This is the core of a small servo: it carries motor, angle sensor, gear pins and the output's lower bearing, clamped between two covers. It must pass a 40.5 x 20.5 mm cut-out. Heights run from the servo's underside, x from its middle; all axes are upright at y = 0.

Seams lie at 6.5 and 23. The motor (17 diameter, 17 long, pilot 4.6) has its face at 20.5, x = 9.4, with M1.6 screws at y = ±5.5 and a 1.5 mm key hole at x = 14.9; its pinion reaches 25.3. The sensor (8.5 square, 4.4 high, shaft 3) hangs from 20.5 at x = -10, below a bearing of 6 mm bore standing at 25.6; two 1.6 mm screws at y = ±6 clamp it, and a 1.2 mm pip on its face, at (-7, 3), keys it. A 3.5 mm bush sits at x = 1, from 21.3. A 1.5 mm pin stands at x = 10, from 26.5, inside a gear of 7.2 mm bore. A 14.2 mm wheel turns about x = 1 at 23.9. The circuit board's top is at 3.5, with two 1 mm peg holes at (-13.4, ±6.9), and four 2 mm screws pass at (±17.6, ±7.6). The lead's strain relief sits in the bottom cover's end wall at x = -20 and is squeezed against this part at 6.5. The bearing takes 215 N. We need 30,000 a year.

Everything that sets a gear centre from below belongs on one deck, so one mould fixes it. The part is injection moulded in PBT-GF30, which hardly swells in damp air, with 1.3 mm walls, a 1.5 mm deck and 0.6° of draft.

The bearing post has eight crush ribs, 0.06 mm tight on the diameter, to absorb moulding scatter. Three gussets brace it, and their tops carry the inner ring only. The post is hollow for the sensor's shaft.

The tower is 6.6 mm across at its foot and clears the gear round it by at least 0.3 mm at the side. It is cut open toward the 14.2 mm wheel, which can then drop straight down. Its pin hole is 2.5 mm deep and 0.015 mm tight.

A thin wall closes the motor's pocket with 0.1 mm of play. Four ribs reach down to the board, two with locating pegs. Lips at both seams locate the covers and stop 1 mm short of the screw posts. Each of the four ribs is joined to the lower lip beside it from 6.5 down to 5.7, as a gap of 0.05 mm there would be a slit 0.8 mm deep that no mould steel can form. Only below that do the ribs have their 0.05 mm of play to the bottom cover.

The model, in CadQuery:

```python
"""Middle case."""

import math
import cadquery as cq

LENGTH = 40
WIDTH = 20
CORNER_R = 2
LOWER_SEAM, UPPER_SEAM, SEAM_BREAK = 6.5, 23, 0.12
DRAFT = 0.6  # the walls lean so that they leave the mould
WALL = 1.3
COVER_WALL = 1.2
RIB_T = 1.0
INSIDE_R = 0.35
LIP_T, LIP_H, REBATE, LIP_PLAY, LIP_END = 0.8, 0.8, 0.65, 0.05, 1  # the lips end clear of the rounds beside the screw posts
MOULD_PLAY, GEAR_ROOM, LEAD_IN = 0.1, 0.3, 0.3  # for the scatter of a moulded nest, round a gear's tips, and at the mouth of a fit
CRUSH, CRUSH_RIBS, CRUSH_RIB_W = 0.06, 8, 0.7  # low ribs, tight by this on the diameter, hold each bearing in the plastic
SCREW_X, SCREW_Y, POST_R = 17.6, 7.6, 2
SCREW_HOLE_D = 2.2
DECK_Z, DECK_T = 20.5, 1.5
DECK_TOP = DECK_Z + DECK_T
OUTPUT_X, TOWER_X = -10, 10
CENTRE_X, MOTOR_X = 1, 9.4  # the motor stands in from the tower, so that wheel 1 drops straight past it
SHIFT = 0.35
FAST_THINNING = 0.03
WHEEL_1 = (0.3, 46, -SHIFT, FAST_THINNING)
PINION_1_L = 3.5
PINION_2_L = 5.1
PINION_3_L = 6.7
PRESS = 0.04
END_PLAY = 0.1
SHORT_PIN_D = 1.5
BUSH_D = 3.5
BUSH_L = 2
FLANGE_T = 0.5
BUSH_BOSS_D = 5.5
TOWER_D, TOWER_LAND_D, TOWER_LAND_H, TOWER_GRIP, TOWER_PRESS, TOWER_ROOM_D, TOWER_ROOM_Z = 6.6, 3, 0.2, 2.5, 0.015, 4.4, 25.6
BUSH_FLOOR = DECK_Z + 0.8
GEAR_1_Z = BUSH_FLOOR + BUSH_L + FLANGE_T + END_PLAY
GEAR_3_Z = GEAR_1_Z + PINION_1_L + END_PLAY
GEARS_TOP = GEAR_3_Z + PINION_3_L
GEAR_2_Z = GEARS_TOP - PINION_2_L
TOWER_TOP = GEAR_2_Z - END_PLAY
BEARING_BORE = 6
BEARING_W = 2.5
INNER_RING_D = 7.2
LOWER_BEARING_Z = 25.6
POST_D = BEARING_BORE + CRUSH
MOTOR_D = 17
MOTOR_L = 17
MOTOR_PILOT_D = 4.6
MOTOR_PILOT_L = 1
POCKET_H = 9
MOTOR_SCREW_D = 1.6
MOTOR_SCREW_Y = 5.5
MOTOR_SCREW_HEAD = 3.2
MOTOR_SCREW_SINK = 0.3
MOTOR_KEY_D, MOTOR_KEY_L, MOTOR_KEY_X = 1.5, 0.9, 5.5  # a third hole in the motor's face takes a peg of the deck, so it fits one way only
POT_W = 8.5
POT_H = 4.4
POT_PILOT_D = 4
POT_PILOT_L = 1
POT_SHAFT_D = 3
POT_KEY_D, POT_KEY_L, POT_KEY_AT = 1.2, 0.6, (3, 3)  # a pip on its face enters the deck, so it fits one way only
POT_SCREW_Y = 6
POT_BOSS_D = 3.5
POT_SCREW_PILOT_D = 1.35
POT_NIP = 0.15  # the bosses stop this short, so that the screw heads clamp the potentiometer
BOARD_TOP = DECK_Z - MOTOR_L
PEG_X, PEG_Y, PEG_D, PEG_L = -13.4, 6.9, 1, 1.8  # two pegs locate the board; they enter before the motor's tags
BOARD_RIBS = (PEG_X, PEG_Y - 0.7), (-2.5, 7.6)  # x of each pair of ribs, and y of their inner edges
LEAN = math.tan(math.radians(DRAFT))
LOWER_SWELL = (UPPER_SEAM - LOWER_SEAM) / 2 * LEAN  # the draft puts the nominal size at half the middle case's height
UPPER_SWELL = -LOWER_SWELL
SCREW_PLACES = [(sx * SCREW_X, sy * SCREW_Y) for sx in (-1, 1) for sy in (-1, 1)]
PEG_PLACES = [(PEG_X, s * PEG_Y) for s in (-1, 1)]


def level(z):
    return cq.Workplane("XY", origin=(0, 0, z))


def cylinder(x, y, z, r, height):
    return level(z).pushPoints([(x, y)]).circle(r).extrude(height)


def cone(x, y, z, r1, r2, height):
    return cq.Workplane(obj=cq.Solid.makeCone(r1, r2, height, cq.Vector(x, y, z)))


def drafted_box(x, y, z, length, width, height):
    """A box from z up (or down) by height, its sides leaning in."""
    gain = abs(height) * LEAN
    return (
        cq.Workplane("XY", origin=(x, y, z))
        .rect(length, width)
        .workplane(offset=height)
        .rect(length - 2 * gain, width - 2 * gain)
        .loft(ruled=True)
    )


def plan(swell):
    """The outline of the case, grown by swell."""
    return cq.Sketch().rect(LENGTH + 2 * swell, WIDTH + 2 * swell).vertices().fillet(CORNER_R + swell).reset()


def room(swell, post_r=POST_R):
    """The outline inside the walls, clear of the four screw posts."""
    x, y = SCREW_X + post_r, SCREW_Y + post_r
    return (
        cq.Sketch()
        .rect(LENGTH + 2 * swell, WIDTH + 2 * swell)
        .push([(-x, -y), (-x, y), (x, -y), (x, y)])
        .rect(4 * post_r, 4 * post_r, mode="s")
        .reset()
        .vertices(cq.selectors.BoxSelector((-SCREW_X, -SCREW_Y, -1), (SCREW_X, SCREW_Y, 1)))
        .fillet(post_r)
        .reset()
    )


def hollow(swell, z, height):
    """A drafted room from z on, with its upright corners and its far edges rounded."""
    outline = room(swell).vertices(">X or <X or >Y or <Y").fillet(2 * INSIDE_R).reset()
    return level(z).placeSketch(outline).extrude(height, taper=DRAFT).faces(">Z").edges().fillet(INSIDE_R)


def lips(swell, z, thickness, height):
    """Four strips along the walls, from z up (or down) by height, with a lead-in on the outer edge."""
    inside = level(z).rect(LENGTH + 2 * (swell - thickness), WIDTH + 2 * (swell - thickness)).extrude(height)
    ends = level(z).pushPoints(SCREW_PLACES).rect(2 * (POST_R + LIP_END), 2 * (POST_R + LIP_END)).extrude(height)
    return (
        level(z)
        .rect(LENGTH + 2 * swell, WIDTH + 2 * swell)
        .extrude(height)
        .faces(">Z" if height > 0 else "<Z")
        .edges()
        .chamfer(LEAD_IN)
        .cut(inside)
        .cut(ends)
    )


def crush_gaps(inner_d, outer_d, z, height):
    """The gaps between the crush ribs of a bearing seat on the output's axis."""
    seat = cq.Workplane("XY", origin=(OUTPUT_X, 0, z))
    ribs = seat.polarArray(outer_d / 2, 0, 360, CRUSH_RIBS).rect(2, CRUSH_RIB_W).extrude(height)
    ring = cq.Workplane("XY", origin=(OUTPUT_X, 0, z)).circle(outer_d / 2).circle(inner_d / 2).extrude(height)
    return ring.cut(ribs)


def peg(d, length):
    """A locating peg with a lead-in, hanging from z = 0."""
    return level(-length).circle(d / 2).extrude(length).faces("<Z").edges().chamfer(LEAD_IN)


def middle_case_skin():
    """The outside of the middle case with the gear deck on top."""
    wheel_room = tip_radius(WHEEL_1) + GEAR_ROOM
    skin = (
        level(LOWER_SEAM)
        .placeSketch(plan(LOWER_SWELL))
        .extrude(UPPER_SEAM - LOWER_SEAM, taper=DRAFT)
        .faces("|Z")
        .edges()
        .chamfer(SEAM_BREAK)
    )
    # lips that locate the top cover, and the sunk deck between them
    lip = UPPER_SWELL - COVER_WALL - LIP_PLAY
    skin = skin.union(lips(lip, UPPER_SEAM, LIP_T, LIP_H))
    skin = skin.cut(level(DECK_TOP).placeSketch(room(lip - LIP_T, POST_R + 0.1)).extrude(UPPER_SEAM - DECK_TOP))
    # post with crush ribs for the lower bearing, and three gussets whose tops carry its inner ring
    post_z = LOWER_BEARING_Z - DECK_TOP
    post = (
        cylinder(OUTPUT_X, 0, LOWER_BEARING_Z, POST_D / 2, BEARING_W - 0.1)
        .faces(">Z")
        .edges()
        .chamfer(LEAD_IN)
        .union(cone(OUTPUT_X, 0, DECK_TOP, POST_D / 2 + post_z * LEAN, POST_D / 2, post_z))
        .cut(crush_gaps(BEARING_BORE - MOULD_PLAY, POST_D + 0.5, LOWER_BEARING_Z, BEARING_W))
    )
    skin = skin.union(post)
    seat, reach = INNER_RING_D / 2, WIDTH / 2 + lip - LIP_T / 2
    for way in ((0, 1, 0), (-1, 0, 0), (0, -1, 0)):
        side = cq.Plane((OUTPUT_X, 0, 0), way, cq.Vector(way).cross(cq.Vector(0, 0, 1)))
        gusset = (
            cq.Workplane(side)
            .polyline([(2, DECK_TOP), (reach, DECK_TOP), (reach, UPPER_SEAM), (seat, LOWER_BEARING_Z), (2, LOWER_BEARING_Z)])
            .close()
            .extrude(RIB_T / 2, both=True)
        )
        skin = skin.union(gusset)
    # boss for the deck bush
    skin = (
        skin.union(cylinder(CENTRE_X, 0, DECK_TOP, BUSH_BOSS_D / 2, BUSH_FLOOR + BUSH_L - DECK_TOP))
        .cut(cylinder(CENTRE_X, 0, BUSH_FLOOR, (BUSH_D - PRESS) / 2, BUSH_L))
        .cut(cone(CENTRE_X, 0, BUSH_FLOOR + BUSH_L - 0.3, (BUSH_D - PRESS) / 2, BUSH_D / 2 + 0.2, 0.3))
    )
    # tower over the motor pinion, open toward wheel 1; gear 2 runs on its land, clear of the pinion's teeth
    tower_h = TOWER_TOP - TOWER_LAND_H - DECK_TOP
    pin_hole = (SHORT_PIN_D - TOWER_PRESS) / 2
    tower = (
        cone(TOWER_X, 0, DECK_TOP, TOWER_D / 2, TOWER_D / 2 - tower_h * LEAN, tower_h)
        .cut(cone(CENTRE_X, 0, DECK_TOP, wheel_room, wheel_room + tower_h * LEAN, tower_h))
        .union(cylinder(TOWER_X, 0, TOWER_TOP - TOWER_LAND_H, TOWER_LAND_D / 2, TOWER_LAND_H))
        .cut(cylinder(TOWER_X, 0, TOWER_TOP - TOWER_GRIP, pin_hole, TOWER_GRIP))
        .cut(cone(TOWER_X, 0, TOWER_TOP - LEAD_IN, pin_hole, pin_hole + LEAD_IN / 2, LEAD_IN))
    )
    skin = skin.union(tower)
    # seats for the heads of the motor screws
    for y in (-MOTOR_SCREW_Y, MOTOR_SCREW_Y):
        skin = skin.cut(cylinder(MOTOR_X, y, DECK_TOP - MOTOR_SCREW_SINK, MOTOR_SCREW_HEAD / 2 + 2 * MOULD_PLAY, MOTOR_SCREW_SINK))
    return skin


def pitch_radius(gear):
    return gear[0] * gear[1] / 2


def tip_radius(gear):
    return pitch_radius(gear) + gear[0] * (1 + gear[2])


inner, pot_z = LOWER_SWELL - WALL, DECK_Z - POT_H
case = middle_case_skin().cut(hollow(inner, LOWER_SEAM, DECK_Z - LOWER_SEAM))

# lips that enter the bottom cover, broken for the strain relief
case = case.union(lips(inner + REBATE, LOWER_SEAM, REBATE, -LIP_H).solids().filter(lambda s: s.Center().x > -SCREW_X))

# wall of the motor pocket
pocket_r, pocket_gain = MOTOR_D / 2 + MOULD_PLAY, POCKET_H * LEAN
pocket_end = MOTOR_X - 5
pocket = (
    drafted_box(pocket_end - (RIB_T - 0.2) + RIB_T, 0, DECK_Z, 2 * RIB_T, WIDTH - WALL, -POCKET_H)
    .union(cone(MOTOR_X, 0, DECK_Z - POCKET_H, pocket_r + RIB_T + 0.1 - pocket_gain, pocket_r + RIB_T + 0.1, POCKET_H))
    .intersect(drafted_box(pocket_end - WIDTH / 2, 0, DECK_Z, WIDTH, 2 * WIDTH, -POCKET_H))
    .cut(cone(MOTOR_X, 0, DECK_Z - POCKET_H, pocket_r + pocket_gain, pocket_r, POCKET_H))
)
case = case.union(pocket)

# four ribs that reach down to the board, two of them with a peg; each runs into the lip beside it, as a slit there could not be moulded
for x, y in BOARD_RIBS:
    for z0, z1, outer in (
        (DECK_Z, LOWER_SEAM, WIDTH / 2 - 0.5),
        (LOWER_SEAM, LOWER_SEAM - LIP_H, WIDTH / 2 + inner + 0.2),
        (LOWER_SEAM, BOARD_TOP, WIDTH / 2 + inner - LIP_PLAY),
    ):
        gain = (z0 - BOARD_TOP) * LEAN
        for s in (-1, 1):
            case = case.union(drafted_box(x, s * (outer + y - gain) / 2, z0, RIB_T + 2 * gain, outer - y + gain, z1 - z0))
for x, y in PEG_PLACES:
    case = case.union(peg(PEG_D - MOULD_PLAY, PEG_L).translate((x, y, BOARD_TOP)))

# nest, screw bosses, pilot hole and key hole for the potentiometer
nest, nest_z, pilot = POT_W + MOULD_PLAY, DECK_Z - 2, (POT_PILOT_D + MOULD_PLAY) / 2
boss_h = POT_H - POT_NIP
for y in (-POT_SCREW_Y, POT_SCREW_Y):
    boss = cone(OUTPUT_X, y, pot_z + POT_NIP, POT_BOSS_D / 2 - boss_h * LEAN, POT_BOSS_D / 2, boss_h)
    case = case.union(boss.faces("<Z").edges().chamfer(LEAD_IN))
nest_block = (
    level(nest_z)
    .center(OUTPUT_X, 0)
    .rect(nest + 2 * RIB_T, 5)
    .extrude(DECK_Z - nest_z)
    .faces("<Z")
    .edges(">X")
    .chamfer(LEAD_IN)
)
nest_mouth = nest + 2 * POT_H * LEAN
case = case.union(nest_block).cut(drafted_box(OUTPUT_X, 0, pot_z, nest_mouth, nest_mouth, POT_H))
for y in (-POT_SCREW_Y, POT_SCREW_Y):
    case = case.cut(cylinder(OUTPUT_X, y, pot_z, POT_SCREW_PILOT_D / 2, POT_H + 0.4))
case = (
    case.cut(cylinder(OUTPUT_X, 0, DECK_Z, pilot, POT_PILOT_L + 2 * MOULD_PLAY))
    .cut(cone(OUTPUT_X, 0, DECK_Z, pilot + LEAD_IN, pilot, LEAD_IN))
    .cut(cone(OUTPUT_X, 0, DECK_Z, POT_SHAFT_D / 2 + 0.25, POT_SHAFT_D / 2 + 0.15, LOWER_BEARING_Z + BEARING_W - DECK_Z))
    .cut(cylinder(OUTPUT_X + POT_KEY_AT[0], POT_KEY_AT[1], DECK_Z, POT_KEY_D / 2 + MOULD_PLAY, POT_KEY_L + MOULD_PLAY))
)

# motor pilot, room for its pinion, its key peg, and holes for its screws
pilot = (MOTOR_PILOT_D + MOULD_PLAY) / 2
case = (
    case.cut(cylinder(MOTOR_X, 0, DECK_Z, TOWER_ROOM_D / 2, TOWER_ROOM_Z - DECK_Z))
    .cut(cylinder(MOTOR_X, 0, DECK_Z, pilot, MOTOR_PILOT_L + MOULD_PLAY))
    .cut(cone(MOTOR_X, 0, DECK_Z, pilot + LEAD_IN, pilot, LEAD_IN))
    .union(peg(MOTOR_KEY_D - MOULD_PLAY, MOTOR_KEY_L).translate((MOTOR_X + MOTOR_KEY_X, 0, DECK_Z)))
)
for y in (-MOTOR_SCREW_Y, MOTOR_SCREW_Y):
    case = case.cut(cylinder(MOTOR_X, y, DECK_Z, MOTOR_SCREW_D / 2 + 0.1, DECK_T))
for x, y in SCREW_PLACES:
    case = case.cut(cone(x, y, LOWER_SEAM, SCREW_HOLE_D / 2 + 0.1, SCREW_HOLE_D / 2 - 0.07, UPPER_SEAM - LOWER_SEAM))

result = case
```
